Design the lowest frame plate of a small four-rotor drone. Datum: its centre, x forward, y left.

Four arm roots, 6 mm thick, lie on it, pointing to motors at (±78.5, ±94) that each lift 16.6 N. A 3 mm plate covers them. M3 screws pass at (±23, ±27.5), (±27.2, ±13.6), (68, ±13.6), (−69.3, ±11) and on a 20 mm square; keep a 30.5 mm square for other boards.

A warm video unit, centred at x −47.5, takes M2 screws on a 25.5 or 20 mm square. A buzzer sounds downward at x 38, with M2 screws at (45, ±5.5). A radio receiver is taped on top of the plate, from x −72 to −53 and y ±6.

Side walls limit the plate to y ±15.7 from x −63 to −37, and ±15.9 from 37 to 44. The ground is 7 mm below the arms; screw heads need 1.65 mm. Soft shoes under the nose and tail set the heads of the end screws, at x 68 and −69.3, 1.3 mm below the plate.

We need 5,000 a year, cheap, and have no carbon sheet.

The plate is flat and full of holes, so I rout it from phenolic laminate, which is cheap and light.

It is 3 mm thick. The two front motors bend the frame's middle with 2 × 16.6 N × 78.5 mm = 2.6 N m. Shared with the upper plate, 9 mm away centre to centre, that is 290 N along each. Over 34.8 × 3 mm at the waist it makes 2.8 MPa, which is low. The thickness also leaves 2.35 mm between the screw heads and the ground, but only 1.05 mm at the four end screws, whose heads sit 1.3 mm lower in the shoes.

Four lobes reach out under the arm roots, past their outer screws, so that the arms bear on the plate and not on the screws alone. Ahead of the lobes and behind them the edge draws in to clear the side walls.

M3 holes are 3.2 mm. Four slanting 2.2 mm slots join the two M2 squares, so either video unit fits. Small windows under it let air through, though the receiver covers over half of each of the rear two, and a 7 mm hole lets the buzzer out. Outline corners are rounded to 1.6 mm.

CAD program (CadQuery, mm):

```python
"""Bottom plate."""

import math
import cadquery as cq

MOTOR_X, MOTOR_Y = 78.5, 94
ARM_ANGLE = math.degrees(math.atan2(MOTOR_Y, MOTOR_X))
CORNERS = [(1, 1), (-1, 1), (-1, -1), (1, -1)]  # front left, rear left, rear right, front right
SIDES = (1, -1)
BOTTOM_T = 3
NOSE_POST, MID_POST, TAIL_POST = (68, 13.6), (27.2, 13.6), (-69.3, 11)
ARM_SCREW = (23, 27.5)
STACK_PITCH, SPARE_PITCH = 20, 30.5  # standard stack squares, M3
VIDEO_X, VIDEO_PITCH, VIDEO_SPARE_PITCH = -47.5, 25.5, 20  # standard video unit squares, M2
BUZZER_X, BUZZER_SCREW = 38, (45, 5.5)
M3_CLEAR = 3.2
M2_CLEAR = 2.2
CORNER_R, WINDOW_R = 1.6, 1.1
ROOT_END, ROOT_HALF, WAIST = 40.5, 7, (5.5, 17.4)
BOTTOM_TAIL = [(-74, 13), (-71.6, 15.5), (-57.5, 15.5), (-54.5, 12.8), (-40.5, 12.8), (-37.5, 15.5), (-32.4, 15.5)]
BOTTOM_NOSE = [(31.7, 16.5), (34.5, 14.5), (57, 14.5), (62, 17.8), (70.6, 17.8), (73.2, 15.2), (73.2, 11), (71.8, 7.5), (73.4, 0)]
ARMPIT = (29.2, 21.6)
BOTTOM_SLOT_X, BOTTOM_SLOT_Y, BOTTOM_SLOT = 22.8, 3.2, (8, 2.4)
BOTTOM_VENTS = [[(-58, 2.8), (-50, 2.8), (-52, 4.2)], [(-45, 6.4), (-41, 2.8), (-37, 2.8), (-40.4, 3.6), (-44.2, 6.8)]]
NOSE_WINDOW = [(60.5, 0), (62.5, -2.6), (65.5, -2.6), (65.5, 2.6), (62.5, 2.6)]
BUZZER_HOLE = 7


def mirrored(half):
    """A whole outline from its left half."""
    return [*half, *[(x, -y) for x, y in reversed(half) if y]]


def flipped(points, sx=1, sy=-1):
    return [(sx * x, sy * y) for x, y in points]


def turned(point, degrees):
    a = math.radians(degrees)
    return (point[0] * math.cos(a) - point[1] * math.sin(a), point[0] * math.sin(a) + point[1] * math.cos(a))


def on_arm(along, across):
    """A place on the front left arm, in plan."""
    return turned((along, across), ARM_ANGLE)


def outline(points, radius):
    """A closed outline of straight edges whose corners are rounded as far as the edges allow."""
    corners = [cq.Vector(*p) for p in points]
    arcs = []
    for before, corner, after in zip(corners[-1:] + corners, corners, corners[1:] + corners[:1]):
        a, b = (before - corner).normalized(), (after - corner).normalized()
        half = a.getAngle(b) / 2
        reach = min(radius / math.tan(half), 0.48 * (before - corner).Length, 0.48 * (after - corner).Length)
        crown = corner + (a + b).normalized() * (reach * (1 - math.sin(half)) / math.cos(half))
        arcs.append((corner + a * reach, crown, corner + b * reach))
    first, crown, end = arcs[0]
    profile = cq.Workplane("XY").moveTo(first.x, first.y).threePointArc(crown, end)
    for start, crown, end in arcs[1:]:
        profile = profile.lineTo(start.x, start.y).threePointArc(crown, end)
    return profile.close()


def square(pitch, x=0):
    return [(x + i * pitch / 2, j * pitch / 2) for i, j in CORNERS]


def pair(point):
    return [(point[0], side * point[1]) for side in SIDES]


def four(point):
    return [(i * point[0], j * point[1]) for i, j in CORNERS]


ROOT_LOBE = [WAIST, on_arm(ROOT_END, ROOT_HALF), on_arm(ROOT_END, -ROOT_HALF), ARMPIT]
BOTTOM_OUTLINE = mirrored(BOTTOM_TAIL + flipped(ROOT_LOBE[::-1], -1, 1) + ROOT_LOBE + BOTTOM_NOSE)
M3_HOLES = [*pair(NOSE_POST), *pair(TAIL_POST), *four(MID_POST), *four(ARM_SCREW), *square(STACK_PITCH), *square(SPARE_PITCH)]

plate = (
    outline(BOTTOM_OUTLINE, CORNER_R)
    .extrude(BOTTOM_T)
    .pushPoints(M3_HOLES)
    .circle(M3_CLEAR / 2)
    .cutBlind(BOTTOM_T)
    .pushPoints(pair(BUZZER_SCREW))
    .circle(M2_CLEAR / 2)
    .cutBlind(BOTTOM_T)
    .pushPoints([(BUZZER_X, 0)])
    .circle(BUZZER_HOLE / 2)
    .cutBlind(BOTTOM_T)
    .pushPoints(four((BOTTOM_SLOT_X, BOTTOM_SLOT_Y)))
    .slot2D(*BOTTOM_SLOT)
    .cutBlind(BOTTOM_T)
)

# diagonal slots that span both video unit squares
video_slot = (VIDEO_PITCH - VIDEO_SPARE_PITCH) / math.sqrt(2) + M2_CLEAR
for (i, j), middle in zip(CORNERS, square((VIDEO_PITCH + VIDEO_SPARE_PITCH) / 2, VIDEO_X)):
    plate = plate.pushPoints([middle]).slot2D(video_slot, M2_CLEAR, 45 * i * j).cutBlind(BOTTOM_T)

# the openings that a round cutter leaves on its way round each core
for core in (NOSE_WINDOW, *BOTTOM_VENTS, *map(flipped, BOTTOM_VENTS)):
    plate = plate.cut(cq.Workplane("XY").polyline(core).close().offset2D(WINDOW_R).extrude(BOTTOM_T))

result = plate
```
